A pair of these uprights carries the boom of a toy excavator and together takes up to 0.79 N m of fore-and-aft bending; with two to a toy, the yearly need is 40,000. Heights are from the top of the column's foot: M3 pins cross at 33 and 87.5 mm, and a 2.5 mm cross web lies from 23.5 to 26 mm, slotted from its front back to 4 mm behind the pin line. Below, slots 3.42 x 2.7 mm, 5 mm before and behind the pin line, lead through the 2.5 mm foot and two more 2.5 mm discs with looser slots; under these a fixed base, also 2.5 mm, has a curved slot in which the rear end of the upright must stop the swing.

Bending grows from the upper pin down to the lower one, so the upright tapers from 16 mm at the foot to 10 mm at the top, 92 mm up. Laser-cut 2.5 mm plywood does it.

The weak place is the lap for the web. I cut it from the back only as far as 4 mm behind the pin line, which leaves 11.2 of 14.4 mm. The stress there is 790 / (2 x 2.5 x 11.2² / 6) = 7.6 MPa.

Both tabs are 3.5 mm wide and pinch in the foot. The front one ends 0.5 mm above the base, so it cannot rub. The rear one goes 2 mm into the base's slot as the stop, and stays 0.5 mm short of its underside. The pins run in 3.2 mm holes.

CAD program (FreeCAD, mm):

```python
"""Column side."""

import FreeCAD as App
import Part
from FreeCAD import Vector

T = 2.5  # plywood, all wooden pieces
PLAY = 0.2  # of a tab across its slot, for the sheet's thickness scatters
SLOT = T + PLAY
LEAD_IN = 0.5  # radius at a tab's tip
PIVOT_HOLE = 3.2  # an M3 screw runs in it
EDGE_R = 1.5
COLUMN_H, COLUMN_FOOT_W, COLUMN_TOP_W = 92, 16, 10
COLUMN_TAB, COLUMN_TAB_PITCH = 3.5, 10  # two to a side, through the foot and both discs
STOP_PLAY = 0.5  # the rear tabs go on into curved slots of the base, whose ends stop the slew
WEB_H = 23.5
WEB_LAP_X = -4  # the web takes most of the lap, and the column's sides keep their strength
LOW_PIN_H, TOP_PIN_H = 33, 87.5


def upright_edges(shape):
    """The edges through the sheet's thickness."""
    return [e for e in shape.Edges if abs(e.CenterOfMass.z - T / 2) < 1e-6]


side = Part.Face(Part.makePolygon([
    Vector(-COLUMN_FOOT_W / 2, 0, 0),
    Vector(COLUMN_FOOT_W / 2, 0, 0),
    Vector(COLUMN_TOP_W / 2, COLUMN_H, 0),
    Vector(-COLUMN_TOP_W / 2, COLUMN_H, 0),
    Vector(-COLUMN_FOOT_W / 2, 0, 0),
])).extrude(Vector(0, 0, T))
side = side.makeFillet(EDGE_R, [e for e in upright_edges(side) if e.CenterOfMass.y > COLUMN_H / 2])

tabs = []
for x, sheets in ((COLUMN_TAB_PITCH / 2, 3), (-COLUMN_TAB_PITCH / 2, 4)):  # the rear tab is the slew's stop
    length = (sheets + 1) * T - STOP_PLAY
    tab = Part.makeBox(COLUMN_TAB, length, T, Vector(x - COLUMN_TAB / 2, T - length, 0))
    tabs.append(tab.makeFillet(LEAD_IN, upright_edges(tab)))
side = side.multiFuse(tabs).removeSplitter()

# lap, open to the back
side = side.cut(Part.makeBox(COLUMN_FOOT_W, SLOT, T, Vector(WEB_LAP_X - COLUMN_FOOT_W, WEB_H + T / 2 - SLOT / 2, 0)))
for y in (LOW_PIN_H, TOP_PIN_H):
    side = side.cut(Part.makeCylinder(PIVOT_HOLE / 2, T, Vector(0, y, 0)))

result = side
Part.show(result)
```
